Takes the torque of a reducer into the hub of a conveyor roller's tube. Positions run from the planet side of the last carrier.

- Carrier: 0 to 5, with a hexagonal hole 7.93 mm across flats, its corners rounded 0.49 mm, to be a tight fit. A sun gear turns 0.25 mm in front of 0.
- Ball bearing: bore 10 mm, 6 to 12, inner ring 13.8 mm outside. It must be held both ways on the shaft.
- Hub: 16 to 28, with a hexagonal hole 8 mm across flats, its corners rounded 0.5 mm. The reducer is pushed into the tube until this shaft finds the hub, out of sight, about 155 mm in.
- Torque: 1.25 N m at standstill, in both directions.
- The bearing also carries the inner end of a motor unit of under 1 kg.
- Annual quantity: 20,000.

Finding the hub blind decides the far end. It finishes in a round pilot, 7.8 mm across and 3 mm long with a chamfered tip, which enters the hexagonal hole at any angle. The shaft then only needs turning until the flats drop in.

Both hexagons are 7.95 mm across flats: 0.02 mm tight in the carrier and 0.05 mm free in the hub. At 1.25 N m their shear stress is about 13 MPa.

Between them lies the 10.005 mm journal. A 12 mm collar, 1 mm thick between carrier and bearing, stops the carrier on one side and the bearing's inner ring on the other. A standard circlip groove at 12 mm holds the ring's far side.

The shaft is turned from 42CrMo4 bar that is already hardened and tempered, and its hexagons are milled. The journal is ground last. No heat treatment follows the cutting, since it would spoil the 0.02 mm fit in the carrier as well as the bearing seat.

The model, in OpenSCAD:

```openscad
// Output shaft. One hexagon is pressed into the carrier. The other slides into the hub behind a round pilot.

$fn = 96;
eps = 0.01;

SLIP = 0.05;
SEAT_PRESS = 0.005;
LEAD = 1;

// ball bearing 6900-2Z C3
OUTPUT_BEARING_BORE = 10;
OUTPUT_BEARING_WIDTH = 6;

OUTPUT_CLIP_GROOVE = 9.6;
OUTPUT_CLIP_D = 13.2;
OUTPUT_CLIP_T = 1;
OUTPUT_CLIP_SLOT = 1.1;

SHAFT_D = 12;
HEX_ROUND = 0.5;
LAND = 2;
COLLAR_D = 12;
CARRIER_T = 5;
DRIVE_AF = 8;
COLLAR_T = 1;
STUB_D = 7.8;
STUB_L = 3;
HUB_GAP = 4;
HUB_L = 12;
GROOVE_Z = CARRIER_T + COLLAR_T + OUTPUT_BEARING_WIDTH;
HEX_Z = GROOVE_Z + OUTPUT_CLIP_T + LAND;
STUB_Z = GROOVE_Z + HUB_GAP + HUB_L;

module annulus(d, bore) {
    difference() {
        circle(d = d);
        circle(d = bore);
    }
}

module hexagon(across, corner = HEX_ROUND) {
    offset(r = corner)
        offset(delta = -corner)
            circle(d = across / cos(30), $fn = 6);
}

// What is milled off a shaft to leave a hexagon.
module flats(across) {
    difference() {
        circle(r = SHAFT_D);
        hexagon(across);
    }
}

r = (OUTPUT_BEARING_BORE + SEAT_PRESS) / 2;
stub = STUB_D / 2;
end = STUB_Z + STUB_L;

module shaft() {
    difference() {
        rotate_extrude()
            polygon([
                [0, 0],
                [stub, 0],
                [COLLAR_D / 2, LEAD],
                [COLLAR_D / 2, CARRIER_T + COLLAR_T],
                [r, CARRIER_T + COLLAR_T],
                [r, STUB_Z - LEAD],
                [stub, STUB_Z],
                [stub, end - LEAD],
                [stub - LEAD, end],
                [0, end]
            ]);

        translate([0, 0, GROOVE_Z])
            linear_extrude(OUTPUT_CLIP_SLOT)
                annulus(OUTPUT_CLIP_D, OUTPUT_CLIP_GROOVE);

        translate([0, 0, -eps])
            linear_extrude(CARRIER_T + eps)
                flats(DRIVE_AF - SLIP);

        translate([0, 0, HEX_Z])
            linear_extrude(end - HEX_Z + eps)
                flats(DRIVE_AF - SLIP);
    }
}

shaft();
```
